Under a small quadcopter's hull hangs a cover that houses a video board and carries a tilting nose camera. Measured from the ground at the centreline (y aft), the hull's deck is 1.2 mm thick with its underside at z 20. It has two slots of 1.85 x 5.8 mm at x ±10.4, y −24.25, and bosses that end at z 14.1, at (−7.2, −1) and (0, 24), for 1.7 mm screws. The board is 0.8 mm thick and lies against those bosses; it has 2 mm holes there and at (±13.2, 23.5). The camera's 6.4 mm trunnions lie at y −44.5, z 20 and reach x ±16; separate cheeks close over them, each held from above by a 1.4 mm screw at x ±17.5, y −53.3. Its servo reacts with up to 12 N mm through a round-ended horn, 3 mm wide, that hangs 6.5 mm down at x −17. A second camera, 8 mm square, looks down at y 1.5. Behind, the front wall of the hull's sump, at y 29.1 to 29.3, closes the cover but for an opening about 24 mm wide, from z 11.3 up to the deck, where air passes on to vents in the hull's keel. The board needs air, and 4 mm above the ground must stay free. 200,000 a year.

This is an ABS moulding with 0.95 mm walls, drawn downward. The seats of the cheeks' screws keep to that: each is a 3 mm boss with (3 − 1.1) / 2 = 0.95 mm of wall round its pilot hole, tied to the walls on both sides by ribs 0.7 mm thick at the foot. A solid block there would be about 7 x 5.5 mm in plan and up to 4 mm thick beside the hole, four times the wall, so it would sink at the front and slow every shot. The hole is 6.5 mm deep, more than the 4 mm screw needs, and ends about 1 mm from the outer skin, so that the boss has no solid foot either. Two hooks pass through the deck's slots and slide aft, so that a 2 mm lip lies over the deck. They hold the front, and only two screws are needed. One slide in the mould forms the hooks' mouths.

The screw wells rise to z 13.3. There they clamp the board against the hull's bosses, so the same two screws hold cover and board. Two 1.85 mm pegs locate the board until the screws are in.

The trunnion seats are half bores of 6.65 mm, open at z 20, so the finished camera drops in from above. A pocket 3.15 mm wide holds the servo's horn; where the horn's round end begins, 5 mm from the axis, it takes 12 / 5 = 2.4 N. The floor steps down round the second camera's square pocket. Behind it, eight slots 1.2 mm wide let in air.

The part in build123d (millimetres):

```python
"""Belly."""

import functools
import math
from build123d import *

WALL = 1.0
TALL_DRAFT = 0.6  # deep walls, bosses and ribs
SHUT_OFF = 3.0  # seams, notches and stops lean so far where the halves of a mould shut on each other
LIGHT_WALL = 0.95
DEEP_WALL = 1.2
COVE = 0.5
PLAY = 0.25  # running fits between mouldings
SEAM = 0.1
LEAD_IN = 0.3
SLIP = 0.15  # seats of what is slipped in or glued
SMALL_PILOT = 1.1
SMALL_BOSS = 3.0
LARGE_CLEAR = 1.9
LARGE_POCKET = 3.5
LARGE_WELL = 5.4
SMALL_L = 4
SPLIT_Z = 44.8
FLOOR_Z = 20.0
NOSE_SEAM = [(14, -35.7, 6), (21.5, -40.8, 8), (60, -40.8)]
HULL_FRONT_X = 21.4
WAIST = [(21.7, 2.0), (20.6, 27.0), (20.6, 31.5)]
SUMP_Y = 29.0
BELLY_Z, CHIN_Z, PAD_Z = 9.5, 7.0, 6.3
CHEEK_IN, CHEEK_BEVEL_X, CHEEK_BEVEL, CHIN_Y = 14.2, 17.6, 2.8, -30.5
CHEEK_LOW = [(-57.8, 36), (-57.2, 12.0, 7), (-27, CHIN_Z, 12), (-15, CHIN_Z), (-9, BELLY_Z), (SUMP_Y + 6, BELLY_Z)]
CHEEK_SCREW = (17.5, -53.3)
CHEEK_RIB = 0.7  # at the foot
PAD = (22.4, -5.0, 21.5)  # width, front, back
DOWN_LENS_Y, GRILLE_Y, GRILLE_PITCH, GRILLE_BARS = 1.5, (6.5, 17.5), 2.4, 8
BELLY_VENT_X, BELLY_VENTS = 18.4, (-2.0, 3.5, 9.0, 14.5, 20.0)
BELLY_SCREWS = [(-7.2, -1.0), (0, 24.0)]
HOOK_X, HOOK_Y, HOOK, HOOK_REACH = 10.4, -22.0, (1.6, 5.0, 2.0), 2.0  # width, length, lip; the belly slides aft onto the deck
TILT_AXIS = (0, -44.5, FLOOR_Z)
LENS_X = 5.3
TRUNNION_D = 6.4
TRUNNION_END = 16.0
MODULE_SIZE = 8.0
MODULE_LENS_D = 6.2
FLAT_CABLE_W = 6.0
FLAT_NOTCH_H = 1.6
HORN_X = -17.7
HORN_L = 6.5
HORN_W = 3.0
DECK_Z = FLOOR_Z + DEEP_WALL
VIDEO_Z = 13.3
VIDEO_T = 0.8
VIDEO_PEGS, PEG_D = [(13.2, 23.5), (-13.2, 23.5)], 1.85


def outline(points, inset=0.0):
    """A sketch through corners (u, v) or (u, v, radius), moved inward by inset."""
    turn = math.copysign(1, sum(a[0] * b[1] - b[0] * a[1] for a, b in zip(points, points[1:] + points[:1])))
    points = points if turn > 0 else points[::-1]
    corners = []
    for before, at, after in zip(points[-1:] + points[:-1], points, points[1:] + points[:1]):
        come, go = (Vector(*at[:2]) - Vector(*before[:2])).normalized(), (Vector(*after[:2]) - Vector(*at[:2])).normalized()
        place = Vector(*at[:2]) + Vector(-come.Y - go.Y, come.X + go.X) * (inset / (1 + come.dot(go)))
        corners.append((place, max(at[2] - math.copysign(1, come.cross(go).Z) * inset, 0.4) if len(at) > 2 else 0))
    with BuildSketch() as sketch:
        Polygon(*[place for place, _ in corners], align=None)
        for place, radius in corners:
            if radius:
                fillet(sketch.vertices().sort_by_distance(place)[0], radius)
    return sketch.sketch


def both(half):
    """A half outline and its mirror image in x = 0."""
    return half + [(-p[0], *p[1:]) for p in half[::-1]]


def disc(d, *places):
    with BuildSketch() as sketch:
        with Locations(*[tuple(p[:2]) for p in places or [(0, 0)]]):
            Circle(d / 2)
    return sketch.sketch


def oblong(width, length, *places, radius=0.0, angle=0.0):
    with BuildSketch() as sketch:
        with Locations(*[tuple(p[:2]) for p in places or [(0, 0)]]):
            if radius * 2 >= min(width, length):
                SlotOverall(max(width, length), min(width, length), rotation=angle + 90 * (length > width))
            elif radius:
                RectangleRounded(width, length, radius, rotation=angle)
            else:
                Rectangle(width, length, rotation=angle)
    return sketch.sketch


def draw(sketch, start, end, draft=0.0, mode=Mode.ADD, on=Plane.XY):
    """Extrudes a sketch between two levels along a plane's normal; it narrows toward the end by its draft."""
    way, height = math.copysign(1, end - start), abs(end - start)
    with BuildPart() as feature:
        for face in sketch.faces():
            rim = face.edges()
            if draft and len(rim) == 1:  # a round boss or hole is a true cone
                with Locations(Plane(on.offset(start).from_local_coords(rim[0].arc_center), z_dir=on.z_dir * way)):
                    Cone(rim[0].radius, rim[0].radius - height * math.tan(math.radians(draft)), height, align=(Align.CENTER, Align.CENTER, Align.MIN))
            else:
                extrude(on.offset(start) * (face if face.normal_at().Z * way > 0 else -face), amount=height, taper=draft)
    return add(feature.part, mode=mode)


def cut(sketch, start, end, draft=0.0, on=Plane.XY):
    return draw(sketch, start, end, draft, Mode.SUBTRACT, on)


def lean(height):
    """How far a shut-off edge runs sideways over a height."""
    return height * math.tan(math.radians(SHUT_OFF))


def creases(solid, where, hollow=True):
    """The sharp hollow edges of a solid, or else its proud ones, whose middles lie where asked."""
    faces = {}
    for face in solid.faces():
        for edge in face.edges():
            faces.setdefault(edge, []).append(face)
    found = []
    for edge in (edge for edge in faces if len(faces[edge]) == 2 and where(edge @ 0.5)):
        one, other = [face.normal_at(edge @ 0.5) for face in faces[edge]]
        if one.get_angle(other) > 25 and solid.is_inside(edge @ 0.5 + (one - other).normalized() * 0.05) == hollow:
            found.append(edge)
    return found


def rounded(room, where):
    """The room within a shell, with its corners rounded where asked."""
    return room.solid().fillet(COVE, creases(room, where, hollow=False))


def pair(x, y):
    return [(x, y), (-x, y)]


ACROSS = Plane.YZ  # sketches in (y, z); levels are x


def hull_plan(inset, z, front=NOSE_SEAM[0][1], back=WAIST[-1][1] + 2):
    """The hull's side walls at a height; they lean in from the split."""
    return outline(both([(HULL_FRONT_X, front), *WAIST[:2], (WAIST[-1][0], back)]), inset + (SPLIT_Z - z) * math.tan(math.radians(TALL_DRAFT)))


def bevelled(profile, inset):
    """A side outline across the hull, bevelled along both flanks."""
    slope = CHEEK_BEVEL / (WAIST[0][0] - 0.7 - CHEEK_BEVEL_X)
    start = CHEEK_BEVEL_X - 0.35 * inset
    with BuildPart() as part:
        for x, more in ((-start - 4.4, 4.4 * slope), (-start, 0), (start, 0), (start + 4.4, 4.4 * slope)):
            with BuildSketch(ACROSS.offset(x)):
                add(outline(profile, inset + more))
        loft(ruled=True)
    return part.part


def camera_slot(grow):
    return outline(both([(CHEEK_IN + grow, -70), (CHEEK_IN + grow, CHIN_Y + grow, COVE + grow)]))


@functools.cache
def belly_skin(inset=0.0):
    """Open above, and behind, where the sump's wall closes it."""
    with BuildPart() as skin:
        add(bevelled([*CHEEK_LOW, (SUMP_Y + 6, 36)], inset))
        draw(hull_plan(inset, 30, -64, SUMP_Y + 1 + 2 * inset), 30, 0, TALL_DRAFT, Mode.INTERSECT)
        width, front, back = PAD
        draw(outline(both([(width / 2, front, 2), (width / 2, back, 2)]), inset), BELLY_Z + 1.5, PAD_Z + inset, 4)
        cut(camera_slot(1.05 * inset + 0.2), 0, 32, TALL_DRAFT)
    return skin.part


def trunnion_bores():
    cut(disc(TRUNNION_D + PLAY, TILT_AXIS[1:]), -TRUNNION_END - 0.3, TRUNNION_END + 0.3, on=ACROSS)


def behind_belly():
    """Side outline of all that lies behind the belly's open end, which leans forward."""
    return outline([(80, -20), (80, 60), *[(SUMP_Y + SEAM - lean(z - BELLY_Z), z) for z in (60, -20)]])


def hook_mouths():
    return oblong(HOOK[0] + 1, 2 * HOOK_REACH, *pair(HOOK_X, HOOK_Y + HOOK[1] / 2))


def flat_notch():
    """The front camera's flat cable enters the belly here."""
    return oblong(FLAT_CABLE_W + 1, 4, (LENS_X, CHIN_Y + 0.5))


def grille():
    return oblong(1.2, GRILLE_Y[1] - GRILLE_Y[0], *[((k - (GRILLE_BARS - 1) / 2) * GRILLE_PITCH, sum(GRILLE_Y) / 2) for k in range(GRILLE_BARS)], radius=0.6)


def belly_vents():
    return oblong(2.0, 1.1, *[p for y in BELLY_VENTS for p in pair(BELLY_VENT_X, y)], radius=0.55)


@functools.cache
def make_belly():
    with BuildPart() as fittings:
        draw(disc(SMALL_BOSS + 0.2, *pair(*CHEEK_SCREW)), 8, FLOOR_Z, TALL_DRAFT)
        draw(oblong(8, CHEEK_RIB + 0.1, *pair(CHEEK_SCREW[0], CHEEK_SCREW[1] + 0.5)), 8, FLOOR_Z, TALL_DRAFT)  # ties each boss to both walls; set aft, it leaves the mould more steel in front
        draw(disc(LARGE_WELL + 0.1, *BELLY_SCREWS), PAD_Z, VIDEO_Z, TALL_DRAFT)
        draw(disc(PEG_D + 1.2, *VIDEO_PEGS), BELLY_Z, VIDEO_Z)
        draw(oblong(4.6, HORN_W + 2.2, (HORN_X + 1.1, TILT_AXIS[1])), 8, FLOOR_Z - 3.6, TALL_DRAFT)  # pocket of the servo's horn
        cut(oblong(3.0, HORN_W + SLIP, (HORN_X + 1.5 - SLIP, TILT_AXIS[1])), FLOOR_Z - 3.6, FLOOR_Z - HORN_L - 1.5, TALL_DRAFT)
        draw(oblong(MODULE_SIZE + 2.25, MODULE_SIZE + 2.25, (0, DOWN_LENS_Y)), PAD_Z, PAD_Z + 3)
        add(belly_skin(WALL / 2), mode=Mode.INTERSECT)
    with BuildPart() as belly:
        add(belly_skin())
        fillet(creases(belly.part, lambda at: abs(at.Z - BELLY_Z) < 0.01 and abs(at.X) < CHEEK_IN and at.Y > PAD[1] - 1), COVE)
        draw(disc(MODULE_LENS_D + 2.6, (0, DOWN_LENS_Y)), PAD_Z, PAD_Z - 0.6, 20)
        draw(oblong(LARGE_WELL + 0.9, 7.5, (0, BELLY_SCREWS[1][1] - 0.6), radius=1.5), BELLY_Z + 0.5, PAD_Z + 0.4, 4)  # collar of the rear screw
        add(rounded(belly_skin(LIGHT_WALL), lambda at: at.Z < FLOOR_Z + 5 and at.Y < SUMP_Y + 1), mode=Mode.SUBTRACT)
        cut(oblong(100, 200), FLOOR_Z, 60)
        cut(behind_belly(), -30, 30, on=ACROSS)
        add(fittings.part)
        with BuildPart(mode=Mode.PRIVATE) as pegs:  # they locate the video board until its screws are in
            draw(disc(PEG_D, *VIDEO_PEGS), VIDEO_Z, VIDEO_Z + VIDEO_T + 1.5)
            chamfer(pegs.edges().group_by(Axis.Z)[-1], LEAD_IN)
        add(pegs.part)
        cut(flat_notch(), FLOOR_Z, FLOOR_Z - FLAT_NOTCH_H)
        trunnion_bores()
        cut(disc(SMALL_PILOT, *pair(*CHEEK_SCREW)), FLOOR_Z, FLOOR_Z - SMALL_L - 2.5, TALL_DRAFT)  # runs on nearly to the skin, so that the boss has no solid foot
        draw(oblong(HOOK[0] + 0.2, HOOK[1] + 0.2, *pair(HOOK_X, HOOK_Y)), CHIN_Z + WALL / 2, DECK_Z + SLIP + HOOK[2], TALL_DRAFT)
        cut(hook_mouths(), FLOOR_Z, DECK_Z + SLIP)
        cut(disc(LARGE_POCKET + 0.1, *BELLY_SCREWS), PAD_Z - 1, VIDEO_Z - WALL, TALL_DRAFT)
        cut(disc(LARGE_CLEAR, *BELLY_SCREWS), PAD_Z, VIDEO_Z)
        cut(oblong(MODULE_SIZE + SLIP, MODULE_SIZE + SLIP, (0, DOWN_LENS_Y)), PAD_Z + WALL, PAD_Z + 3.1)
        cut(disc(MODULE_LENS_D + SLIP, (0, DOWN_LENS_Y)), 0, PAD_Z + WALL)
        cut(grille(), 0, PAD_Z + WALL)
        cut(belly_vents(), 0, FLOOR_Z - 6)
    return belly.part


result = make_belly()
```
